- Job: guide a robot joint's electric lead where it leaves the hollow output and turns sideways, so that no metal edge cuts it.
- Datum: the output flange's front face, on the joint's axis; heights count outward.
- Seat: a round pocket in the flange, 16.5 mm in diameter, from −2 to +2 mm. The hole in its floor is 9.9 mm.
- Behind it, a low-friction liner with an 8.8 mm bore carries the lead.
- Lead: usually two 2.7 mm power wires and a 1.6 mm data pair. In one joint it is two 3.3 mm wires and three 1.6 mm pairs. All carry about 70 V or less.
- Motion: the lead twists and rubs as the joint swings through up to 180°.
- Nothing may stand out of the pocket.
- Dry, dusty surroundings.
- 900 a year.

The lead must meet neither a step nor a sharp corner. The bore is therefore 8.8 mm, the same as the liner's. Just above the foot it begins to open into a cone, which is 15.1 mm wide at its rounded mouth, so a wire can lean outward before it leaves the bush. A flat rim 0.6 mm wide remains around the mouth.

The bush's edges along the lead are rounded. Left sharp, the bore would break by 44.5° into the cone and the cone by 45.5° into the rim, and the foot's square inner edge could stand 0.3 mm into the lead's way: if both diameters print 0.2 mm small, the play in the pocket gives 0.2 mm and the tighter bore 0.1 mm. The start of the cone is therefore rounded to 1.5 mm, the mouth to 1 mm and the foot's inner edge to 0.35 mm, which is more than it can stand out.

The outside is 16.3 mm, which leaves 0.1 mm all round in the pocket for adhesive. At 4 mm high, the bush would fill the pocket from floor to front, which leaves nothing for the spread of powder printing, about 0.2 mm either way: it could stand out by that much. It is therefore 3.8 mm high, and its front lies between flush and 0.4 mm deep in the pocket. That bares the pocket's metal edge, which has a 0.3 mm chamfer, to a lead that turns sideways, so the output flange's designer is asked to round this edge to 0.5 mm instead.

PA12 insulates and is kinder to wire covering than a metal edge. Powder printing makes the ring in batches without a mould or a set-up for each piece. It stays unpainted, because paint would wear off into the bore.

CAD program (OpenSCAD, mm):

```openscad
// Leg cable bush. Flares where the lead turns out of the output.

$fn = 96;

PILOT_H = 2;
TUBE_STOP = 3;
LINER_T = 0.2;
pilot = 22;
tube_bore = 9.3;

bush = 0.75 * pilot;
liner_bore = tube_bore - 0.1 - 2 * LINER_T;

bore = liner_bore / 2;
outside = bush / 2 - 0.1;
foot = 1 - TUBE_STOP;
front = PILOT_H - 0.2;  // powder printing's spread, so that it never stands out of the pocket

foot_r = 0.35;
front_r = 1;
throat_r = 1.5;
slope = atan2(front - foot - 1, outside - 1 - bore);  // of the flare, from the front face

function arc(centre, radius, from, to, steps = 24) =
    [for (k = [0:steps]) let (a = from + (to - from) * k / steps)
        centre + radius * [cos(a), sin(a)]];

// rounded wherever the lead rubs
rotate_extrude()
    polygon(concat(
        arc([bore + foot_r, foot + foot_r], foot_r, 180, 270),
        [[outside, foot], [outside, front]],
        arc([outside - 1 + front_r * tan(slope / 2), front - front_r], front_r, 90, 90 + slope),
        arc([bore + throat_r, foot + 1 - throat_r * tan((90 - slope) / 2)], throat_r, 90 + slope, 180)
    ));
```
